A helicopter's tail belt needs an arm that presses an idler against its slack run.

Datum: the arm's pivot axis, at the underside of the bridge that carries it. x is forward, y left, z up. The bridge is a bar across the aircraft, x -6 to 6 and z 0 to 12, widened to 19.4 mm at the pivot. The pivot is a 10 mm ground shoulder screw whose shoulder stands from z 12 to 32.

The idler has a 6 mm bore and is held by an M6 screw from above. Its hub stands on the arm at x 55, y -31.5, z 20. A coil spring, 14 mm outside and 10.8 mm inside, pushes toward +y with 70 N. Its end bears on the arm at x 69, y -39.5, z 6.

The arm swings 4 degrees each way and trembles with the belt all through a flight. It can't be greased. 40 a year.

Spring and idler lie ahead of the bridge, and the spring pushes at half the bridge's height. So the arm has two levels: it crosses over the bridge from z 12.1 to 20, and ahead of it a head goes down to z 0 to meet the spring. I mill it from 6061-T6 from both sides. A bent sheet arm would twist, because the idler stands up on one side of it.

The pivot boss is 18 mm across and ends at z 31.9, just under the screw's head, so the arm stays free when the screw is tight. Its 12 mm bore takes two PTFE-lined bushes, one at each end, which need no grease and resist tilting.

The head is 16 mm wide, and the spring seats on its side face. An M5 thread there takes a screw whose 8.5 mm head keeps the spring centred. The idler's M6 thread goes right through the 20 mm head.

On its 69 mm lever the spring makes 4.8 N m, which holds about 140 N in the belt.

The model, in FreeCAD:

```python
"""Tensioner. Its origin is on its pivot, level with the bridge's underside; it carries the idler ahead of the bridge."""

import math
import FreeCAD as App
import Part
from FreeCAD import Vector

PITCH = {3: 0.5, 4: 0.7, 5: 0.8, 6: 1, 8: 1.25, 10: 1}  # ISO metric coarse, but fine for M10
LINERS = {4: (5.5, 4), 5: (7, 5), 10: (12, 8)}  # rolled PTFE bushes by their bore: outside, length
BELT_PITCH = 5
BELT_BACK = 1.17
MODULE = 2
GEAR_TEETH = 84
TAKE_OFF_TEETH = 17
TAKE_OFF_X = -MODULE * (GEAR_TEETH + TAKE_OFF_TEETH) / 2
TAIL_PULLEY = 20
TAIL_BELT_TEETH = 632
BRIDGE_X = -335
BRIDGE_Z = 515
BRIDGE_T = 12
ROLLER_D = 30
ROLLER_Y = 26
IDLER_X = -280
IDLER_Z = 535
TENSIONER_Y, TENSIONER_HUB, TENSIONER_W, SPRING_X = 58, (18, 20), 16, -266  # TENSIONER_HUB: the pivot boss's diameter, and the length of the screw's shoulder
SPRING_D = 14
TAIL_AXIS = -1625
Y = Vector(0, 1, 0)
Z = Vector(0, 0, 1)
SIDES = (-1, 1)  # right, left


def polar(radius, angle, z=0):
    return Vector(radius * math.cos(math.radians(angle)), radius * math.sin(math.radians(angle)), z)


def hole(point, into, d, depth):
    return Part.makeCylinder(d / 2, depth, point, into)


def tapped(point, into, d, depth):
    """Blind threads, drilled three pitches deeper."""
    return [hole(point, into, d, depth), hole(point, into, d - PITCH[d], depth + 3 * PITCH[d])]


def wrap(circles):
    """Arcs and tangents that run anticlockwise round circles (centre, radius); one with a negative radius is passed on its other side."""
    following, edges = circles[1:] + circles[:1], []
    outs = [math.degrees(math.atan2((b - a).y, (b - a).x) - math.acos((r - s) / (b - a).Length)) for (a, r), (b, s) in zip(circles, following)]
    for (a, r), (b, s), came, goes in zip(circles, following, outs[-1:] + outs, outs):
        turn = (goes - came) % 360 - 360 * (r < 0)
        edges.append(Part.Arc(*[a + polar(r, came + share * turn) for share in (0, 0.5, 1)]).toShape())
        edges.append(Part.LineSegment(a + polar(r, goes), b + polar(s, goes)).toShape())
    return edges


def settle(error, low, high):
    """Where error changes its sign between low and high."""
    for _ in range(40):
        middle = (low + high) / 2
        low, high = (middle, high) if error(middle) * error(low) > 0 else (low, middle)
    return middle


def pitch_radius(teeth):
    return teeth * BELT_PITCH / (2 * math.pi)


BELT_R, ROLLERS = pitch_radius(TAIL_PULLEY), [Vector(BRIDGE_X, side * ROLLER_Y, 0) for side in SIDES]


def tail_belt_path(idler_y, out=0):
    """Seen from above, out from its pitch line, and as if it had no twist: from the right roller by the take-off and the idler to the left one, and round the tail pulley."""
    backs = [(centre, out - ROLLER_D / 2 - BELT_BACK) for centre in ROLLERS]
    return wrap([
        backs[0],
        (Vector(TAKE_OFF_X, 0, 0), BELT_R + out),
        (Vector(IDLER_X, idler_y, 0), BELT_R + out),
        backs[1],
        (Vector(TAIL_AXIS, 0, 0), BELT_R + out),
    ])


IDLER = Vector(IDLER_X, round(settle(lambda y: sum(edge.Length for edge in tail_belt_path(y)) - TAIL_BELT_TEETH * BELT_PITCH, 10, 40), 1), 0)
TENSIONER = Vector(BRIDGE_X, TENSIONER_Y, 0)
SPRING_SEAT = Vector(SPRING_X, IDLER.y - TENSIONER_W / 2, BRIDGE_Z + BRIDGE_T / 2)  # on the tensioner
LEVER = TENSIONER + Z * BRIDGE_Z

idler, seat, (hub, length), half = IDLER - TENSIONER, SPRING_SEAT - LEVER, TENSIONER_HUB, TENSIONER_W / 2
nose, top, under = seat.x + SPRING_D / 2, IDLER_Z - BRIDGE_Z, BRIDGE_T + 0.1
head = [(idler, half), *[(Vector(nose - 1, idler.y + side * (half - 1), 0), 1) for side in SIDES]]

tensioner = Part.Face(Part.Wire(wrap(head))).extrude(Z * under)
arm = Part.Face(Part.Wire(wrap([(Vector(0, 0, 0), hub / 2), *head]))).extrude(Z * (top - under))
arm.translate(Z * under)
boss = Part.makeCylinder(hub / 2, length - 0.2, Z * under)
tensioner = tensioner.multiFuse([arm, boss]).removeSplitter()

down = Vector(0, 0, -1)
tensioner = tensioner.cut(hole(Z * (under + length), down, LINERS[10][0], 2 * length))
tensioner = tensioner.cut(hole(idler + Z * top, down, 6, top))
for drilled in tapped(seat, Y, 5, 10):
    tensioner = tensioner.cut(drilled)

result = tensioner
Part.show(result)
```
